Grain leaves a mill's sheet-steel hopper through this part and drops on to a shaking tray. Heights are above the case's top, distances from the hopper's upright axis.

- The hopper's bottom is a square funnel, its four sides sloping 38 degrees, open 116 mm square at a height of 179 mm. Each side has a 7 mm hole in its middle, 72 mm out.
- A loose ring, 95 mm bore, 114 mm over its flange and 96 mm tall, slides up and down round the outlet to set the flow. Shut, its lower edge is at 27 mm; it must rise at least 20 mm and stay guided.
- Maize must not bridge: passage at least 65 mm.
- Grain bears down with about 60 N.
- Grain touches the inside, so no paint or ledges there.
- 150 a year.

The part has to turn a square funnel into a round neck that guides a ring, which suits a sand casting in grey iron.

The hopper's sheet lies inside the upper part, a 38 degree funnel 172 mm square inside with 7 mm walls. Grain therefore steps down from sheet to iron and meets no ledge. Four M6 holes tapped through the walls take screws from inside the hopper.

The neck is 88 mm across at its lower end, 3.5 mm a side inside the ring, and widens upward for draft. Its bore is 74 mm at the narrowest. It ends 75 mm up: with the ring shut, 48 mm of neck is still inside it.

Raised 28 mm, the ring meets the funnel's four sloping corners, which stop it. Paint covers only the outside of the funnel. The neck stays bare outside too, and so do the corners where the ring strikes them: paint rubbed off there would fall into the grain.

The part in CadQuery (millimetres):

```python
"""Hopper spout."""

from math import cos, radians, sin, tan
import cadquery as cq

HOPPER_HALF = 318
HOPPER_KNEE = 382
SLOPE = 38
SPOUT_SCREW = 72
SPOUT_HALF, SPOUT_WALL, NECK_D, NECK_BORE, NECK_END = 86, 7, 92, 76, 75
RIGHT = (1, 0, 0)


def turned(*outline):
    """A solid of revolution about z, from (radius, z) corners."""
    return cq.Workplane("XZ").polyline(outline).close().revolve(360, (0, 0), (0, 1))


def hopper_z(half):
    """Height of the hopper's outside where it is twice `half` wide."""
    return HOPPER_KNEE - (HOPPER_HALF - half) * tan(radians(SLOPE))


def on_slope(half):
    """A place on the hopper's front slope; z points out."""
    normal = (0, -sin(radians(SLOPE)), -cos(radians(SLOPE)))
    return cq.Plane((0, -half, hopper_z(half)), RIGHT, normal)


SPOUT_SEAT = on_slope(SPOUT_SCREW)
SPOUT_TOP = hopper_z(SPOUT_HALF)


def funnel(*rows):
    sections = [
        cq.Workplane("XY", origin=(0, 0, z)).rect(2 * half, 2 * half).val()
        for half, z in rows
    ]
    return cq.Workplane(obj=cq.Solid.makeLoft(sections, True))


def spout_room(past):
    """The way through the spout; past: how far it runs on below the neck."""
    return funnel((20, hopper_z(20)), (SPOUT_HALF, SPOUT_TOP)).union(
        turned(
            (0, NECK_END - past),
            (NECK_BORE / 2 - 1, NECK_END - past),
            (NECK_BORE / 2 + 1.5, SPOUT_TOP),
            (0, SPOUT_TOP),
        )
    )


def spout_casting():
    rim, drop = SPOUT_HALF + SPOUT_WALL, SPOUT_WALL / cos(radians(SLOPE))
    neck = turned((0, NECK_END), (NECK_D / 2 - 2, NECK_END), (NECK_D / 2, SPOUT_TOP), (0, SPOUT_TOP))
    # The fillet runs round the neck where it meets the slopes
    reach = NECK_D / 2 + 10
    neck_joint = cq.selectors.BoxSelector(
        (-reach, -reach, NECK_END + 1), (reach, reach, SPOUT_TOP - 1), boundingbox=True
    )
    return (
        funnel((25, hopper_z(25) - drop), (rim, hopper_z(rim) - drop), (rim + 0.2, SPOUT_TOP))
        .union(neck)
        .edges(neck_joint)
        .fillet(4)
        .cut(spout_room(10))
    )


piece = spout_casting()

# Screw holes, square to each slope and right through the wall
screw_hole = cq.Workplane(SPOUT_SEAT).workplane(offset=-2).circle(6 / 2).extrude(SPOUT_WALL + 4)
for a in range(0, 360, 90):
    piece = piece.cut(screw_hole.rotate((0, 0, 0), (0, 0, 1), a))

result = piece
```
